Two of these in each chuck, 1,600 a year, let a 10 mm square key pulled to 60 N m turn the chuck's scroll; either must take the whole torque alone. Distances run from the chuck's axis along the part's own: a 12 mm bore in the hub from 15 to 23 mm, a 28 mm bore in the rim from 49 to 65 mm, through which the part is put in, and the scroll's 36 bevel teeth between 30.5 and 43.5 mm, with a module of 2.39 mm at 43 mm and round roots. A 4.9 mm pin, square to the part, crosses the rim bore at 55 mm with its middle 12.5 mm beside the axis, and must stop the part from sliding out while it turns; grease is renewed twice a year, and nothing may stand out of the 130 mm rim.

Ten teeth give a reduction of 3.6. At mid-face their pitch radius is 10.3 mm, so 60 N m loads them with 5.8 kN. I turn the part from 16MnCr5, broach the socket, mill the teeth and case-harden it: hard flanks on a tough core.

Journals on both sides carry the teeth. The inner stub, 11.95 mm across, takes about 3.3 kN. At 11.7 mm from its seat's middle that bends it with 230 MPa. I estimate 615 MPa in a tooth's case, still to be tested.

At the heel the teeth are 27.9 mm across, just small enough to enter through the 28 mm bore. Towards the toe their tips fall 0.45 mm more than the cone, to clear the scroll's round roots.

A groove 5.1 mm wide, with a 19.8 mm floor, runs round the journal for the pin. It leaves about 3 mm of steel outside the socket's corners. The socket is 12 mm deep, with a drilled hole below it for the broach's chips. The part ends 1.5 mm inside the rim.

The model, in build123d:

```python
"""Pinion."""

from math import acos, atan, cos, degrees, pi, radians, sin, tan
from build123d import *

PLAY = 0.05
PIN_AT = (55, 12.5)
PINION_D = 28
PINION_END = 63.5
SOCKET = 10
SOCKET_DRILL = 10.3
SOCKET_DEPTH, SOCKET_R, PINION_NECK_D = 12, 0.6, 16
STUB_D, STUB_END, TOE, HEEL, PINION_NECK, PIN_GROOVE_W, PIN_GROOVE_D = 12, 15.5, 31, 43, 2, 5.1, 19.8
PINION_TEETH, SCROLL_TEETH, PRESSURE_ANGLE, ADDENDUM, BACKLASH = 10, 36, 25, 0.8, 0.2  # straight bevel, stub teeth
MODULE = 2 * HEEL / SCROLL_TEETH
PITCH_CONE = atan(PINION_TEETH / SCROLL_TEETH)
MODULE_ANGLE = MODULE * cos(PITCH_CONE) / HEEL  # what one module spans, seen from the cones' apex
PINION_TIP_R = HEEL * tan(PITCH_CONE + ADDENDUM * MODULE_ANGLE)
TOE_RELIEF = 0.45  # the tip cone falls this much more toward the toe, to clear the scroll's round roots


def polar(r, angle):
    return Vector(r * cos(radians(angle)), r * sin(radians(angle)))


def rounded(corners):
    """A polygon from (x, y) or (x, y, corner radius)."""
    with BuildSketch() as outline:
        Polygon(*[corner[:2] for corner in corners], align=None)
        for x, y, *radius in corners:
            if any(radius):
                fillet(outline.vertices().sort_by_distance((x, y, 0))[0], *radius)
    return outline.sketch


def turned(profile):
    """A solid of revolution about z from (diameter, z) or (diameter, z, corner radius)."""
    with BuildPart() as solid:
        with BuildSketch(Plane.XZ):
            add(rounded([(d / 2, *rest) for d, *rest in profile]))
        revolve(axis=Axis.Z)
    return solid.part


def drilled(d, depth, tap=0, tap_depth=0):
    """The room of a blind hole with its drill point, from z = 0 along +z."""
    mouth = [(tap, 0), (tap, tap_depth), (d, tap_depth)] if tap else [(d, 0)]
    return turned([(0, 0), *mouth, (d, depth), (0, depth + d / 2 * tan(radians(20)))])


def pinion_flank():
    """Three points of an involute flank at the heel, from the base circle to beyond the tip; the gap's middle is the x axis."""
    pitch_r, alpha = MODULE * PINION_TEETH / 2, radians(PRESSURE_ANGLE)
    base_r = pitch_r * cos(alpha)
    start = (pi * MODULE / 2 + BACKLASH) / (2 * pitch_r) - (tan(alpha) - alpha)
    return [polar(r, degrees(start + tan(acos(base_r / r)) - acos(base_r / r))) for r in (base_r, pitch_r + 0.4, PINION_TIP_R + 0.2)]


PINION_PROFILE = [(STUB_D - 1, STUB_END), (STUB_D - PLAY, STUB_END + 0.5), (STUB_D - PLAY, TOE, 0.5), (2 * (PINION_TIP_R * TOE / HEEL - TOE_RELIEF), TOE), (2 * PINION_TIP_R, HEEL),
                  (PINION_NECK_D, HEEL, 0.95), (PINION_NECK_D, HEEL + PINION_NECK, 0.95), (PINION_D - PLAY, HEEL + PINION_NECK),
                  (PINION_D - PLAY, PIN_AT[0] - PIN_GROOVE_W / 2), (PIN_GROOVE_D, PIN_AT[0] - PIN_GROOVE_W / 2, 2.5),
                  (PIN_GROOVE_D, PIN_AT[0] + PIN_GROOVE_W / 2, 2.5), (PINION_D - PLAY, PIN_AT[0] + PIN_GROOVE_W / 2),
                  (PINION_D - PLAY, PINION_END - 2), (21, PINION_END)]
SOCKET_MOUTH = 15.5

base, middle, tip = pinion_flank()
with BuildSketch() as section:
    with BuildLine():
        ThreePointArc(base, middle, tip)
        Polyline(tip, (tip.X + 1, tip.Y), (tip.X + 1, 0))
        ThreePointArc(base, Vector(base.X, 0) + polar(base.Y, 135), (base.X - base.Y, 0))
        mirror(about=Plane.XZ)
    make_face()
gap = loft([Pos(0, 0, z) * scale(section.sketch, z / HEEL, about=(0, 0, 0)) for z in (TOE - 0.5, HEEL + 0.5)])
with BuildPart() as pinion:
    add(turned([(0, STUB_END), *PINION_PROFILE, (SOCKET_MOUTH, PINION_END), (0, PINION_END - SOCKET_MOUTH / 2)]))
    with PolarLocations(0, PINION_TEETH, 180 / PINION_TEETH):
        add(gap, mode=Mode.SUBTRACT)
    with Locations(Location((0, 0, PINION_END), (180, 0, 0))):
        add(drilled(SOCKET_DRILL, SOCKET_DEPTH + 3), mode=Mode.SUBTRACT)
    with BuildSketch(Plane.XY.offset(PINION_END)):
        RectangleRounded(SOCKET, SOCKET, SOCKET_R)  # for a 10 square chuck key
    extrude(amount=-SOCKET_DEPTH, mode=Mode.SUBTRACT)

result = pinion.part
```
